The rod of a blade cylinder joins the piston to the eye that pulls the blade up. Yearly need: 200.

- Piston end: tapped M20 for 25 mm, then opened to 20.6 mm for the last 5 mm, where an O-ring must seal the thread. The rod seats on the piston's end face.
- Eye end: a flat on a steel eye, 220 mm from the piston's face.
- Gland: made to suit your diameter, with standard seals.

The bore is 50 mm. At 160 bar the rod side must still pull at least 20 kN. Blows reach 210 bar, which gives 41 kN in compression and 28 kN or less in tension. The pins are 480 mm apart with the cylinder fully out.

The rod is exposed to grit, manure and hosing down.

Pulling 20 kN at 160 bar needs 1,250 mm² of ring area, which allows a rod of about 30 mm. The standard 28 mm gives 21.5 kN, and leaves a shoulder round the M20 stud that seats on the piston over a width of 2.2 mm, after the chamfers.

Buckling isn't critical. Over 480 mm Euler's formula gives a 28 mm bar 270 kN, but that is 440 MPa, above the 345 MPa at which S355 yields. Johnson's formula, which allows for yield, gives about 170 kN, against 41. The weakest section is the neck beside the shoulder, 16.6 mm across: 28,300 N / 216 mm² = 131 MPa. S355 carries that, and welds well to the eye.

The neck is 5 mm long and does two jobs. It ends the thread short of the shoulder, and it holds a 16 × 2.5 mm O-ring inside the piston's counterbore.

The rod starts as ground bar, so only its ends are turned. The far end has a 2 mm chamfer for the weld. Hard chrome, 20 µm thick, goes on after welding, so the heat can't spoil it; it keeps rust and grit from ruining the seals.

The part in CadQuery (millimetres):

```python
"""Piston rod."""

import cadquery as cq

ROD_D = 28
EYE_FLAT = 26
PISTON_AT = 54
PISTON_LENGTH = 30
SHUT = 330
ROD_LENGTH, ROD_STUD = SHUT - EYE_FLAT - PISTON_AT - PISTON_LENGTH, 28

R_ROD = ROD_D / 2
ROD_RELIEF = 8.3
RELIEF_W = 5

rod = (
    cq.Workplane("XY")
    .circle(R_ROD)
    .extrude(ROD_LENGTH)
    .faces("<Z").edges().chamfer(1)
    .faces(">Z").edges().chamfer(2)
)

relief = cq.Workplane("XY").circle(ROD_RELIEF).extrude(-RELIEF_W)

stud = (
    cq.Workplane("XY", origin=(0, 0, -ROD_STUD))
    .circle(10)
    .extrude(ROD_STUD - RELIEF_W)
    .faces("<Z").edges().chamfer(1.6)
)

result = rod.union(relief).union(stud)
```
